- Seals the joint between the base and the removable cover of an electrical plug to IP55.
- The base's rim carries a tongue 1.1 mm thick and 1.5 mm high, set in 1.0 mm from the rim's outer edge.
- The cover has a rib 1.2 mm wide that follows the tongue, 1.8 mm above it when closed.
- At the cable end the joint climbs over a round wall of 8.7 mm radius, 2.1 mm long. The cover's inside there has a radius of 10.5 mm.
- Only two screws and two lugs hold the cover down, so the seal must yield easily.
- Electricians take the cover off on a ladder, and the seal must stay on the base.
- 100,000 a year.

The gap is 1.8 mm along the rim and also over the round wall, so one thickness serves throughout. At 2.4 mm the seal is squeezed 0.6 mm, or 25%.

With so few fastenings I want a soft rubber: EPDM of 35 Shore A, which also stands up to water and age.

A plain cord would fall off when the cover is lifted. I give the section two lips, 1.1 mm deep, that straddle the tongue to hold the seal in place. A groove of 1.1 mm, the same as the tongue, wouldn't grip, and the seal could come away with the cover. I make the groove 0.8 mm wide, so that the lips pinch the tongue by 0.3 mm. The inner lip alone is thickened for this, to 1.4 mm: it has room to give, while the outer one, 1.0 mm thick, runs close to the cover. The whole section is 3.2 mm wide and its outside is flush with the rim.

The loop and its arch are one moulding, so there is no cut joint at the corner where rim and round wall meet. The mould parts level with the groove's floor, and rises inside the arch.

The part in build123d (millimetres):

```python
"""Housing seal."""

from functools import cache
from math import sqrt
from build123d import *

DRAFT = 1
WALL = 1.8
WIDTH = 60
WIDEST_X = 24.5
END_WIDTH = 59
FLANK_R = 80
PANEL_TOP = 39.5
AXIS_Z, NECK_R, NECK_START, NECK_END = 21.5, 12.3, 50, 89
TUB_INSET = 2.4
RIM_WALL = 2.1
RIM_Z = 22.8
BAY_X, BAY_WIDTH, BAY_R, SHOULDER_X = 13.2, 30.5, 3.3, 31  # narrow end of the sealed chamber
SCREWS = [(64, y) for y in (-13.4, 13.4)]
SCREW_ROOM = 8
SEAL = 2.4
SEAL_WIDTH = 3.2
SQUEEZE = 0.6
SEAL_LIP = 1
LIP_DEPTH = 1.1
PINCH = 0.3  # the groove is this much narrower than the tongue
ARCH_X, ARCH_R = NECK_END - SEAL_WIDTH, NECK_R - WALL - SEAL + SQUEEZE
THREAD_END = 102.5
ABOVE = PANEL_TOP + 1


def prism(section, z0, z1, angle=DRAFT):
    """The section, true at z0, drawn up or down to z1; it narrows on the way by the draft angle."""
    start = Plane.XY.offset(z0)
    with BuildPart() as part:
        extrude(start * section, z1 - z0, dir=(0, 0, 1))
        if angle:
            draft([f for f in part.faces() if abs(f.normal_at().Z) < 0.5], start, angle if z1 > z0 else -angle)
    return part.part


def patch(x0, x1, width, y=0):
    with BuildSketch() as sketch:
        with Locations(((x0 + x1) / 2, y)):
            Rectangle(x1 - x0, width)
    return sketch.sketch


def barrel(radius, x0, x1):
    """A cylinder on the cable's axis."""
    with BuildPart() as part:
        with BuildSketch(Plane((x0, 0, AXIS_Z), (0, 0, -1), (1, 0, 0))):
            Circle(radius)
        extrude(amount=x1 - x0)
    return part.part


@cache
def outline(inset=0, neck_end=None):
    """The shield's plan, with the neck if its end is given."""
    tip = WIDEST_X + sqrt(FLANK_R**2 - (FLANK_R - WIDTH / 2) ** 2)
    with BuildSketch() as sketch:
        with BuildLine():
            Line((0, 0), (0, END_WIDTH / 2))
            TangentArc((WIDEST_X, WIDTH / 2), (0, END_WIDTH / 2), tangent=(-1, 0))
            TangentArc((WIDEST_X, WIDTH / 2), (tip, 0), tangent=(1, 0))
            mirror(about=Plane.XZ)
        make_face()
        if inset:
            offset(amount=-inset)
        if neck_end:
            add(patch(NECK_START, neck_end, 2 * (NECK_R - inset)))
    return sketch.sketch


@cache
def bay_plan():
    """The sealed chamber starts as a narrow bay and widens at a shoulder."""
    with BuildSketch() as sketch:
        add([patch(BAY_X, SHOULDER_X, BAY_WIDTH), patch(SHOULDER_X, THREAD_END, WIDTH + 10)])
        fillet(sketch.vertices().group_by(Axis.X)[0], BAY_R)
    return sketch.sketch


@cache
def screw_notches(width=SCREW_ROOM):
    """A slot from each screw out through the flank."""
    with BuildSketch() as sketch:
        for x, y in SCREWS:
            SlotCenterPoint((x + 3, y * 1.35), (x, y), width)
    return sketch.faces()


@cache
def rim_plan(inset=0):
    """The rim of the sealed chamber; it passes inside the screws."""
    with BuildSketch() as sketch:
        add(outline(TUB_INSET, NECK_END))
        add(bay_plan(), mode=Mode.INTERSECT)
        add(screw_notches(), mode=Mode.SUBTRACT)
        if inset:
            offset(amount=-inset)
    return sketch.sketch


@cache
def make_housing_seal():
    """A loop whose two lips straddle the tongue on the base's rim, with an arch over the round wall at the cable end."""
    groove, arch = RIM_Z - SQUEEZE / 2, ARCH_R - SQUEEZE / 2
    with BuildPart() as seal:
        with BuildSketch(Plane.XY.offset(groove - LIP_DEPTH)):
            add(rim_plan())
            add(rim_plan(SEAL_WIDTH), mode=Mode.SUBTRACT)
        extrude(amount=LIP_DEPTH + SEAL)
        with BuildSketch(Plane.XY.offset(groove)):
            add(rim_plan(SEAL_LIP))
            add(rim_plan(RIM_WALL - PINCH), mode=Mode.SUBTRACT)
        extrude(amount=-LIP_DEPTH, mode=Mode.SUBTRACT)
        add(barrel(arch + SEAL, ARCH_X, NECK_END) & prism(patch(0, THREAD_END, WIDTH), groove, ABOVE, 0))
        add(barrel(arch, ARCH_X, NECK_END), mode=Mode.SUBTRACT)
    return seal.part


result = make_housing_seal()
```
